Carry and insulate all moving contacts of a 500 V switch. To close, the part moves 26 mm towards −x. Positions are x/z in mm with the switch open; y runs back.

- Eight finger pairs centred on y 164, at x 228.5, 348.5, 468.5 (z 38, 150) and x 293, 413 (z 194). Each finger has a yoke 29 wide, its sides grooved 1.5 deep and 3.4 wide. The yoke's back lies 13.5 above or below the pair's centre and takes a coil spring 10 in diameter, 9.5 long, about 60 N.
- Four 10 mm guide posts at x 196, 436 (z 70, 118), with faces at y 156.7 and 171.3; allow 2.5 overrun.
- A steel rack, 430 N, with three tongues 14 × 8 at x 101, 137, 172, z 121.5.
- 8 mm buffers on both ends, meeting stops at x 127.5 and 490.5, z 91.
- 4.2 screws: 408/116 from the front, for a part that seats at y 153; 168/82 and 180/82 from behind, for one that seats at y 171.

3,000 a year.

Insulation, low mass and many seats in one piece point to an injection moulding; glass-filled nylon takes the rack's blow. The slide is 14 mm thick, 0.3 mm clear of its guide faces on each side. Pockets from both sides leave a lattice of ribs on a 3 mm middle web.

Each finger pair floats in a window 29.6 mm wide. Two ribs enter the yokes' grooves, so the fingers can move only towards and away from each other. The window's ends lie 23 mm from the pair's centre, which leaves the springs their 9.5 mm, and small cones centre them.

The guide slots are 41.6 mm long: 26 stroke, 10 post, 2 × 2.5 overrun and 0.6 play. The last two windows lie above the main body, so a stalk and a tie carry them.

The rack's tongues press into three slots, 13.9 mm long, which spread 430 N along the slide.

In glass-filled nylon repeated blows can start cracks at sharp inside corners, so those of the outline, pockets, windows and guide slots have a radius of 0.5 mm. In the tongues' slots the same radius reaches 0.25 mm beyond the walls, which lets the rack's square edges in without a chamfer. The yokes' grooves have only 0.2 mm of room on each side of the ribs: a note on the mould's drawing therefore asks for a radius of 0.2 mm at the roots of the ribs and cones, and for 0.5 mm at the feet of the screw bosses.

The model, in FreeCAD:

```python
"""Slide."""

import FreeCAD as App
import Part
from FreeCAD import Vector
from math import pi, radians, tan

WALL = 3
RIB = 4
DRAFT = 0.6
PLAY = 0.3
BOSS = 10
SMALL_BOSS = 8.5
SMALL_PILOT = 3.4
CORNER = 0.5  # radius of the inside corners; a note on the mould's drawing adds those at ribs, pips and bosses
PIVOT = (108, 55)
STROKE = 26
SIDE_Z = (113, 175)
DRIVE_T = 4
SLIDE_Y, SPINE, RACK_Z, TOWER_W, TOWER_H = (157, 171), (161.5, 482.5, 60, 128), (114, 128), 38.5, 26
TONGUES_X, TONGUE_W, STALK_X = (101, 137, 172), 14, 285
MODULE = 2.5
SECTOR_T = 8
SECTOR_TEETH = 7
SLIDE_GUIDES = [(x, z) for x in (196, 436) for z in (70, 118)]
OVERRUN = 2.5
FLAG_Z = (107, 124)
FLAG_SCREW = (408, 116)
INTERLOCK_SCREWS = [(168, 82), (180, 82)]
BAR_W = 32
FUSES_X = (200, 320, 440)
FUSE_Z = 122
CLIPS_APART = 80
NEUTRAL_X, NEUTRAL_ROW, NEUTRAL_LEAD = (266, 386), 194, 1.5  # the neutral makes first and breaks last
BLADE_X = (-16, 8)
JAW_RISE = 28
FINGER_W = 19
OPEN_GAP = 11
YOKE_W = 29
YOKE_GROOVE = 1.5
YOKE_RIB_H = 12
SLOPE = tan(radians(DRAFT))
LINE_ROW, LOAD_ROW = (FUSE_Z + s * (CLIPS_APART + BAR_W) / 2 - JAW_RISE for s in (-1, 1))
BREAKS = [(x, z) for x in FUSES_X for z in (LINE_ROW, LOAD_ROW)] + [(x, NEUTRAL_ROW) for x in NEUTRAL_X]
FINGERS = [(x + BLADE_X[1] + FINGER_W / 2 + OPEN_GAP - NEUTRAL_LEAD * (z == NEUTRAL_ROW), z) for x, z in BREAKS]
SLIDE_MID = sum(SLIDE_Y) / 2
DRIVE_Z = (SIDE_Z[0] + PLAY, SIDE_Z[1] - PLAY - DRIVE_T)
SECTOR_Z = DRIVE_Z[0] + DRIVE_T + 0.2
RACK_TEETH = [PIVOT[0] + STROKE / 2 + pi * MODULE * (i - SECTOR_TEETH / 2) for i in range(SECTOR_TEETH + 1)]
RACK_X = (RACK_TEETH[0] - WALL, TONGUES_X[-1] + TONGUE_W / 2)


def pad(start, end, rectangles):
    """Blocks along Y on rectangles (x0, x1, z0, z1); with draft they narrow from start to end."""
    lean = SLOPE * abs(end - start)
    low, high = (0, lean) if start < end else (lean, 0)
    y0, y1 = min(start, end), max(start, end)
    blocks = []
    for u0, u1, v0, v1 in rectangles:
        v0, v1 = min(v0, v1), max(v0, v1)
        blocks.append(Part.makeWedge(u0 + low, y0, v0 + low, v0 + high, u0 + high,
                                     u1 - low, y1, v1 - low, v1 - high, u1 - high))
    return blocks


def rects(places, width, height):
    return [(x - width / 2, x + width / 2, z - height / 2, z + height / 2) for x, z in places]


def upright(body):
    """The edges that run along Y."""
    return [edge for edge in body.Edges if edge.BoundBox.YLength > WALL]


def inside_corners(body):
    """The upright edges with material on three of their four sides."""
    around = [Vector(a, 0, b) for a in (-0.1, 0.1) for b in (-0.1, 0.1)]
    return [edge for edge in upright(body)
            if sum(body.isInside(edge.CenterOfMass + step, 1e-6, False) for step in around) == 3]


def bosses(body, places, start, end, depth, diameter=SMALL_BOSS, pilot=SMALL_PILOT):
    """Adds drafted screw bosses that rise from start down to end in Y, with their pilot holes."""
    length = start - end
    studs = [Part.makeCone(diameter / 2 + SLOPE * length, diameter / 2, length,
                           Vector(x, start, z), Vector(0, -1, 0)) for x, z in places]
    holes = [Part.makeCone((pilot + SLOPE * depth) / 2, (pilot - SLOPE * depth) / 2, depth,
                           Vector(x, end, z), Vector(0, 1, 0)) for x, z in places]
    return body.fuse(studs).removeSplitter().cut(holes)


x0, x1, z0, z1 = SPINE
web, inner, top = SLIDE_MID - WALL / 2, TOWER_H - WALL, LOAD_ROW + TOWER_H
stalk, rack_z = FINGERS[1][0] + TOWER_W / 2, SECTOR_Z + SECTOR_T / 2

# one half, from the middle plane; its blocks overlap so that the draft leaves no gaps
outline = [SPINE, (*RACK_X, *RACK_Z)]
outline += rects(FINGERS, TOWER_W, 2 * TOWER_H)
outline.append((FINGERS[1][0], STALK_X, z1 - RIB, top))  # a stalk and a tie carry the neutral's towers
outline.append((stalk, FINGERS[5][0], top - 5, top))
blocks = pad(SLIDE_MID, SLIDE_Y[0], outline)
slide = blocks[0].fuse(blocks[1:]).removeSplitter()

# pockets leave a lattice of ribs on a middle web
pockets = rects([((x0 + x1) / 2 + 28.7 * i, (z0 + z1) / 2) for i in range(-5, 6)], 28.7 - WALL, 31)
for (_, row), first, s in zip(SLIDE_GUIDES, (x0, RACK_X[1]), (-1, 1)):
    ends = [first + WALL, *[x + d for x, z in SLIDE_GUIDES if z == row for d in (-10.5, STROKE + 10.5)], x1 - WALL]
    for a, b in zip(ends[::2], ends[1::2]):
        pockets.append((a, b, row - 5 * s, row + 6.5 * s))
pockets += rects([((a + b) / 2, sum(RACK_Z) / 2) for a, b in zip(TONGUES_X, TONGUES_X[1:])], 12, 8)
pockets.append((x0 + 5, RACK_X[1], FLAG_Z[0], SECTOR_Z - WALL))
pockets.append((stalk, STALK_X - RIB, z1, NEUTRAL_ROW - TOWER_H))
pockets.append((stalk, FINGERS[6][0] - TOWER_W / 2, z1, top - WALL))
slide = slide.cut(pad(SLIDE_Y[0], web, pockets)).removeSplitter().Solids[0]
floors = [edge for edge in slide.Edges if abs(edge.CenterOfMass.y - web) < 0.01]
slide = slide.makeFillet(CORNER, inside_corners(slide) + floors)

openings = rects([(x + STROKE / 2, z) for x, z in SLIDE_GUIDES], STROKE + BOSS + 2 * OVERRUN + 0.6, BOSS + 0.8)
# a pair of fingers floats between its springs, guided by two ribs
openings += rects(FINGERS, YOKE_W + 2 * PLAY, 2 * inner + 0.1)
cutters = [block.makeFillet(CORNER, upright(block)) for block in pad(SLIDE_Y[0], SLIDE_MID, openings)]
slide = slide.cut(cutters).removeSplitter()
ribs = rects([(x + s * YOKE_W / 2, z) for x, z in FINGERS for s in (-1, 1)], 2 * (YOKE_GROOVE - PLAY), YOKE_RIB_H)
slide = slide.fuse(pad(SLIDE_MID, web, ribs)).removeSplitter()

slide = slide.cut([
    Part.makeBox(TONGUE_W - 0.1, SLIDE_MID - SLIDE_Y[0], SECTOR_T,
                 Vector(x - (TONGUE_W - 0.1) / 2, SLIDE_Y[0], rack_z - SECTOR_T / 2))
    for x in TONGUES_X
])
slide = bosses(slide, INTERLOCK_SCREWS, SLIDE_MID, SLIDE_Y[0], SLIDE_MID - SLIDE_Y[0])
slide = slide.fuse(slide.mirror(Vector(0, SLIDE_MID, 0), Vector(0, 1, 0))).removeSplitter()

# rounds at the corners of the rack's slots clear the tongues' square edges
half_x, half_z = (TONGUE_W - 0.1 - CORNER) / 2, (SECTOR_T - CORNER) / 2
slide = slide.cut([
    Part.makeCylinder(CORNER, SLIDE_Y[1] - SLIDE_Y[0], Vector(x + a, SLIDE_Y[0], rack_z + b), Vector(0, 1, 0))
    for x in TONGUES_X for a in (-half_x, half_x) for b in (-half_z, half_z)
])

# pips centre the springs
pips = [Part.makeCone(3.7, 3, 3, Vector(x, SLIDE_MID, z + s * (inner + 1.5)), Vector(0, 0, -s))
        for x, z in FINGERS for s in (-1, 1)]
slide = slide.fuse(pips).removeSplitter()
slide = bosses(slide, [FLAG_SCREW], SLIDE_MID, SLIDE_Y[0] - RIB, 13)

result = slide.removeSplitter()
Part.show(result)
```
